Ice turns on this plate, over a blade that adjusts from below. Datum: centre of the top face; x rearward, y left, z up.

- Housing: 241 mm opening; support at z -4, clamping ledge's underside at z -16, both outside 114.5 mm radius and only on upright fins, under 3 mm thick, at x -66, -6, 6 and 66 on the left and right sides. A 5 mm lug at x -87 reaches in to y 76.
- Blade edge: x -106 to 2, y -1.5, moving from z -1 to 1.5; the blade slopes down 45° towards +y.
- Blade carrier: 32 mm wide, centred on x -54, rocking on a 6 mm shoulder screw with M5 end at y 37, z -19.5. Stop its crest (y 17.6) at z -5.35.
- Spring: 11.6 mm bore, at x -54, y 74, pushing up with 200 N.
- Adjusting screw: M8 x 1.25 through (-63, 63, -27.5), 120° from +x towards +y, falling 15° outward.

Ice presses with 300 N. The plate lifts out for washing without tools. 3,000 a year.

So many posts on one food-contact plate would mean a lot of welding, so it is investment cast in stainless 304. The top face and rim are turned, the holes drilled, and the whole passivated.

The disc is 240 mm across and 4 mm thick. Five ribs and a ring 7 mm deep stiffen it under the ice; the ring is also what the lathe's chuck grips. A notch fits the housing's lug and stops the plate from turning.

The slot is 112 x 10 mm at the top and widens below, where the blade lies. Two posts, 32.6 mm apart, hold the pivot, one bored 6 mm and one for M5. The pivot's axis lies 8.5 mm below the ring, so a straight drill passes under it. A third post carries the adjusting screw, with its outer face square to the thread. A peg centres the spring, and a pad stops the carrier.

Two bosses reach z -16, where wing screws can clamp discs under the ledge.

The model, in CadQuery:

```python
"""Shaving plate."""

from math import hypot, radians, sin, tan
import cadquery as cq

PLATE_R = 120
PLATE_T = 4
PLATE_RIB = 4
SLOT_X = (-108, 4)
SLOT_Y = (-4, 6)
NOTCH_AT = (-87, 77)
PLATE_RING_R = 112.5
PLATE_RING_H = 7
BLADE_T = 2
BLADE_BED = 45
BLADE_EDGE = (-1.5, 0.5)
BLADE = cq.Location((sum(SLOT_X) / 2, *BLADE_EDGE), (1, 0, 0), -BLADE_BED)
ROCKER_T = 7
ARM_X = -54
ARM_W = 32
ARM_T = 5
PIVOT = (37, -19.5)
PIVOT_D = 6
POST_W = 7
CREST = cq.Vector((BLADE * cq.Location((0, 18, BLADE_T + ROCKER_T))).toTuple()[0])  # the blade carrier's highest edge
BLADE_SWING = (-2.3, 1.5)
PIVOT_THREAD = 5
FORK = ARM_W + 0.6
BLADE_SPRING = {"wire": 2.2, "outer": 16, "active_coils": 3, "free_length": 21.7, "fitted_length": 15.5}
SPRING_AT, SPRING_PEG, ARM_TOP = (ARM_X, 74), (5, 5.6, 3), -PLATE_T - BLADE_SPRING["fitted_length"]
STEM_D = 8
STEM_TIP_R = 3
STEM_SWING = 60
STEM_RISE = 15
STEM_POST = (14, 26)
STEM = cq.Location((-63, 63, ARM_TOP - ARM_T - STEM_TIP_R), (0, 0, 1), 180 - STEM_SWING) * cq.Location(
    (0, 0, 0), (0, 1, 0), 90 + STEM_RISE
)  # z runs outward along the adjusting screw
LOCK_Y = 98
LOCK_DROP = 16

t, under, r = PLATE_T, -PLATE_T, PLATE_RING_R
locks = [(0, -LOCK_Y), (0, LOCK_Y)]

plate = (
    cq.Workplane("XZ")
    .polyline([(0, 0), (PLATE_R, 0), (PLATE_R, under), (r, under), (r, under - PLATE_RING_H), (r - 3, under - PLATE_RING_H), (r - 3.3, under), (0, under)])
    .close()
    .revolve(360, (0, 0, 0), (0, 1, 0))
)
for angle in (0, 55, -55, -90, -135):
    rib = cq.Workplane("XY", origin=(0, 0, under)).center(62, 0).rect(100, 3).extrude(-PLATE_RIB)
    plate = plate.union(rib.rotate((0, 0, 0), (0, 0, 1), angle))
plate = plate.union(
    cq.Workplane("XY", origin=(0, 0, under)).pushPoints(locks).circle(6).extrude(-(LOCK_DROP - t))
)

tip_r, root_r, peg_h = SPRING_PEG
peg = cq.Solid.makeCone(root_r, tip_r, peg_h, cq.Vector(*SPRING_AT, under), cq.Vector(0, 0, -1))
plate = plate.union(cq.Workplane(obj=peg))

y, z = PIVOT
stop_z = CREST.z + (y - CREST.y) * sin(radians(BLADE_SWING[1]))  # where the pad stops the carrier's crest
plate = plate.union(
    cq.Workplane("XY", origin=(ARM_X, CREST.y, stop_z)).box(10, 4, t, centered=(True, True, False))
)
for way in (-1, 1):
    plate = plate.union(
        cq.Workplane("YZ", origin=(ARM_X + way * FORK / 2, 0, 0))
        .polyline([(y - 6, under), (y - 6, z - 6), (y + 6, z - 6), (y + 6, under)])
        .close()
        .extrude(way * POST_W)
        .edges("|X and <Z")
        .fillet(5.9)
    )

# The adjusting screw's post: its outer face is square to the screw
near, far = (cq.Vector((STEM * cq.Location((0, 0, s))).toTuple()[0]) for s in STEM_POST)
run, lean = hypot(far.x - near.x, far.y - near.y), tan(radians(STEM_RISE))
post_plane = cq.Plane(
    origin=(near.x, near.y, 0),
    xDir=(far.x - near.x, far.y - near.y, 0),
    normal=(far - near).cross(cq.Vector(0, 0, 1)),
)
plate = plate.union(
    cq.Workplane(post_plane)
    .polyline([(0, under), (0, far.z - 8), (run - 8 * lean, far.z - 8), (run + 8 * lean, far.z + 8), (run + 8 * lean, under)])
    .close()
    .extrude(7, both=True)
)

plate = plate.cut(
    cq.Workplane("YZ", origin=(SLOT_X[0], 0, 0))
    .polyline([(SLOT_Y[0], 1), (SLOT_Y[1], 1), (SLOT_Y[1], -1), (SLOT_Y[1] + t - 1, under), (SLOT_Y[0], under)])
    .close()
    .extrude(SLOT_X[1] - SLOT_X[0])
)
plate = plate.cut(cq.Workplane("XY", origin=(NOTCH_AT[0], NOTCH_AT[1] + 8.5, 0)).box(5.8, 20, 2 * t))

for radius, depth in ((2.5, 10), (2.1, 12)):
    plate = plate.cut(
        cq.Workplane("XY", origin=(0, 0, -LOCK_DROP)).pushPoints(locks).circle(radius).extrude(depth)
    )
for d, way in ((PIVOT_D, 1), (PIVOT_THREAD, -1)):
    plate = plate.cut(
        cq.Workplane("YZ", origin=(ARM_X, y, z)).circle(d / 2).extrude(way * (FORK / 2 + POST_W + 1))
    )
plate = plate.cut(
    cq.Workplane(cq.Plane(STEM * cq.Location((0, 0, STEM_POST[0] - 3)))).circle(STEM_D / 2).extrude(20)
)

result = plate
```
